Design the bar that ties two joints of a flat linkage together, 125 mm apart. Each joint has a steel pin that is fixed in this bar for good: pin A at x = 0 comes from below, pin B at x = 125 from above. The end that enters the bar is 10.04 mm in diameter and 10 mm long, behind a 16 mm collar that stops on the bar's face.

A brake of 42 mm diameter surrounds each pin on the collar's side, and puts up to 2 N m into it. If someone leans on the machine, a pin can tilt in the bar with 19 N m. The centre distance has to be right within 0.05 mm, or the linkage moves differently from its calculation. It moves through open air beside people. One is needed.

The tilting pin sets the thickness. With 19 N m in a 10 mm bore of length L, the pressure at its edge is about 6M / (d L²). A 10 mm bar has 9.4 mm between the lead-ins, which gives 6 x 19,000 / (10 x 88) = 130 MPa, and 6061-T6 takes that. A 6 mm bar, with 5.4 mm, would see 390 MPa, above its yield. Ten millimetres also make the pins end flush.

The bar is a length of 50 x 10 flat, 175 mm long, with no pockets. It reaches 25 mm past each pin, so it covers the 42 mm brakes by 4 mm all round. Across a bore, 40 x 10 mm remain, and 19 N m bend them with only 29 MPa.

Both bores are 10 mm H7, machined in one set-up to keep the distance. The 0.02 to 0.04 mm of interference holds the pins without a screw. A 0.3 mm lead-in on both faces starts each pin straight.

The bar moves beside people, and a plain cut length would meet them with four square corners and sharp edges. So the corners are rounded to a radius of 5 mm and all outer edges to 1 mm; the brakes stay covered.

CAD program (build123d, mm):

```python
"""Link AB."""

from build123d import *

LENGTH_AB = 125
BAR_W, BAR_T, BAR_END = 50, 10, 25  # flat bar, and how far it reaches past a pin
CORNER_R, EDGE_R = 5, 1  # the bar swings beside people
LEAD = 0.5  # lead-in chamfer
SMALL_LEAD = 0.3
PIN_HEAD = 10
DOWN = (Align.CENTER, Align.CENTER, Align.MAX)


def bore(diameter, depth, lead=LEAD):
    """A hole down from the current locations, with a lead-in at its mouth."""
    Cylinder(diameter / 2, depth, align=DOWN, mode=Mode.SUBTRACT)
    if lead:
        Cone(diameter / 2, diameter / 2 + lead, lead, align=DOWN, mode=Mode.SUBTRACT)


def bar(length):
    with Locations((length / 2, 0)):
        Box(length + 2 * BAR_END, BAR_W, BAR_T, align=DOWN)


def pin_bore(x, diameter):
    with Locations((x, 0), Location((x, 0, -BAR_T), (180, 0, 0))):
        bore(diameter, BAR_T, SMALL_LEAD)


with BuildPart() as link:
    bar(LENGTH_AB)
    fillet(link.edges().filter_by(Axis.Z), CORNER_R)
    fillet(link.edges().group_by(Axis.Z)[0] + link.edges().group_by(Axis.Z)[-1], EDGE_R)
    pin_bore(0, PIN_HEAD)
    pin_bore(LENGTH_AB, PIN_HEAD)

result = link.part
```
